A long thin cover spans a moving carriage and may sag onto it. Two pads on the carriage should catch it before metal meets metal.

The carriage's top is the datum. Each pad drops into a round recess, 20.1 mm across and 2 mm deep, with an M3 thread in the middle for a screw 8 mm long; the thread is 7 mm deep. The straight cover's underside is 11 mm above the top, and the pad should normally run just clear of it. The cover's two sides slope down, and their edges hang only 1.4 mm above the top. The cover is anodised aluminium and weighs 1.3 kg; someone may lean on it with 100 N. The carriage passes at 350 mm/s. Swarf dust and a little oil are about. Quantity: 400 a year.

The pad rubs dry on anodised aluminium, so it is acetal, which slides without scoring and shrugs off oil. A round shape comes straight off the lathe, parted from rod.

It is 20 mm across to suit the recess, and 12.7 mm high. With 2 mm sunk in, its face lies 0.3 mm below the straight cover: close enough to catch a small sag, yet free where the cover is straight.

A 1 mm chamfer round the top rim lets it ride under the cover without digging in. The flat that remains, less the screw hole, is about 226 mm², so a 100 N lean presses it with 0.44 MPa.

The screw head sits on a floor 2.6 mm thick, deep in a 6 mm hole. The head's top is then about 7 mm below the rubbing face, and 5.4 mm of screw enter the carriage.

Wear is limited by the cover's edges, not by the screw. They have 1.4 mm to fall to the carriage, and the pad's play takes 0.3 mm of that, so metal meets metal once 1.1 mm has worn off. The pads must be changed before their 1 mm chamfer has worn away.

The part in CadQuery (millimetres):

```python
"""Cover pad. Its underside lies at z = 0, 2 mm below the carriage's top.

COVER_Z (the cover's upper face) and DECK_Z (the carriage's top) are heights above the underside of the machine's base.
"""

import cadquery as cq

CLEARANCE = {3: 3.4, 4: 4.5, 5: 5.5, 6: 6.6}
COUNTERBORE = {3: 6, 4: 7.5, 5: 9, 6: 11}
COVER_Z = 87
COVER_T = 2.5
BLOCK_TOP = COVER_Z - COVER_T
DECK_Z = 73.5
PAD_D = 20
PAD_SINK = 2
PAD_PLAY = 0.3
PAD_FLOOR = 2.6
PAD_CHAMFER = 1
PAD_H = BLOCK_TOP - PAD_PLAY - DECK_Z + PAD_SINK

pad = (
    cq.Workplane("XY")
    .circle(PAD_D / 2)
    .extrude(PAD_H)
    .edges(">Z")
    .chamfer(PAD_CHAMFER)
    .faces(">Z")
    .workplane(origin=(0, 0, PAD_H))
    .cboreHole(CLEARANCE[3], COUNTERBORE[3], PAD_H - PAD_FLOOR)
)

result = pad
```
